The underside of a show aircraft carries a 40 × 90 mm board of coloured lamps that the crew must read from below at night, and this part covers it against rain and stones and spreads its light. Taking z = 0 at the cover's rim and y forward from the aircraft's centre, it closes a shell 65 mm wide from y = -73.5 to 96 with 7 mm corners, whose locating lip dips 1.2 mm inside the rim, 1.7 mm in from the shell's edge, and it is held by M3 button-head screws, their heads 5.7 mm across and 1.65 mm high, at (±21.5, -50) and (±21.5, 72) against bosses that end at z = -6.75. Two strip aerials, 36 × 6 mm, lie inside across y = -61 and 84, a height sensor, 10 mm wide and 26 mm long fore and aft, is stuck outside at (-20, -17) with a plug 5.7 mm across that passes at (-20, -9), and 100 covers are needed a year.

Light and radio both have to pass, so metal is out. Opal polycarbonate spreads the light and takes knocks.

For 100 shallow trays a year, sheet drawn over one raised tool is cheaper than an injection mould. Forming asks for the 4° draft and the 6 mm outer radius along the bottom edge. The wall is 1.25 mm, which leaves the shell's lip 0.45 mm of room at the rim.

The tray is 9.8 mm deep. At each screw a dimple rises 1.8 mm, so its inner face meets the boss and the screw's head lies sunk. The holes are drilled after forming: four of 3.4 mm for the screws, one of 6.5 mm for the sensor's plug, and two 2 mm drains on the centre line near the ends. The sensor covers its own hole.

The model, in build123d:

```python
"""Belly cover, in the aircraft's coordinates: its rim, the brief's z = 0, lies at z = 103.7."""

from build123d import *

M3_CLEAR = 3.4
PLAY = 0.3
DRAIN_D = 2
SHELL_Z = 104
SHELL_NOSE = 96
SHELL_CORNER = 7
SHELL_BOTTOM = (65, -73.5)
BELLY_H, BELLY_T, BELLY_EDGE, BELLY_DRAFT = 9.8, 1.25, 6, 4
BELLY_RIM = SHELL_Z - PLAY
BELLY_Z = BELLY_RIM - BELLY_H
DIMPLE_D, DIMPLE_H = (9.6, 7), 1.8  # the belly's screws lie sunk
BELLY_SEAT = BELLY_Z + DIMPLE_H
LAMP_Y = 11
SENSOR_X, SENSOR_Y = -20, -17
SENSOR_LEAD, SENSOR_HOLE = (SENSOR_X, SENSOR_Y + 8), 6.5  # the sensor covers the hole, which passes its JST SH plug, 5.7 across the corners
BELLY_DRAINS = [(0, -54), (0, 76)]


def corners(dx, dy, x=0, y=0):
    return [(x + i * dx / 2, y + j * dy / 2) for j in (-1, 1) for i in (-1, 1)]


def upright(points, z):
    return [Pos(x, y, z) for x, y in points]


def hanging(points, z):
    return [Pos(x, y, z) * Rot(180, 0, 0) for x, y in points]


BELLY_HOLES = corners(43, 122, y=LAMP_Y)
UP = (Align.CENTER, Align.CENTER, Align.MIN)
DOWN = (Align.CENTER, Align.CENTER, Align.MAX)


def shell_outline(width, tail, inset=0):
    with BuildSketch() as outline:
        with Locations((0, (SHELL_NOSE + tail) / 2)):
            RectangleRounded(width - 2 * inset, SHELL_NOSE - tail - 2 * inset, SHELL_CORNER - inset)
    return outline.sketch


def bore(places, d, depth):
    """Holes into the piece in hand, down each place's z axis."""
    with Locations(*places):
        Cylinder(d / 2, depth, align=DOWN, mode=Mode.SUBTRACT)


def belly_form(inset=0):
    """The belly cover's outside, or with an inset its inside."""
    with BuildPart() as form:
        extrude(Pos(0, 0, BELLY_RIM) * shell_outline(*SHELL_BOTTOM, inset), BELLY_H - inset, dir=(0, 0, -1), taper=BELLY_DRAFT)
        fillet(form.faces().sort_by(Axis.Z)[0].edges(), BELLY_EDGE - inset)
        with Locations(*upright(BELLY_HOLES, BELLY_Z + inset)):
            Cone(*[(d + inset) / 2 for d in DIMPLE_D], DIMPLE_H, align=UP, mode=Mode.SUBTRACT)
    return form.part


outside, inside = belly_form(), belly_form(BELLY_T)
with BuildPart() as cover:
    add(outside)
    add(inside, mode=Mode.SUBTRACT)
    bore(hanging(BELLY_HOLES, BELLY_SEAT), M3_CLEAR, BELLY_T + 1)
    bore(hanging([SENSOR_LEAD], BELLY_Z), SENSOR_HOLE, BELLY_T + 1)
    bore(hanging(BELLY_DRAINS, BELLY_Z), DRAIN_D, BELLY_T + 1)

result = cover.part
```
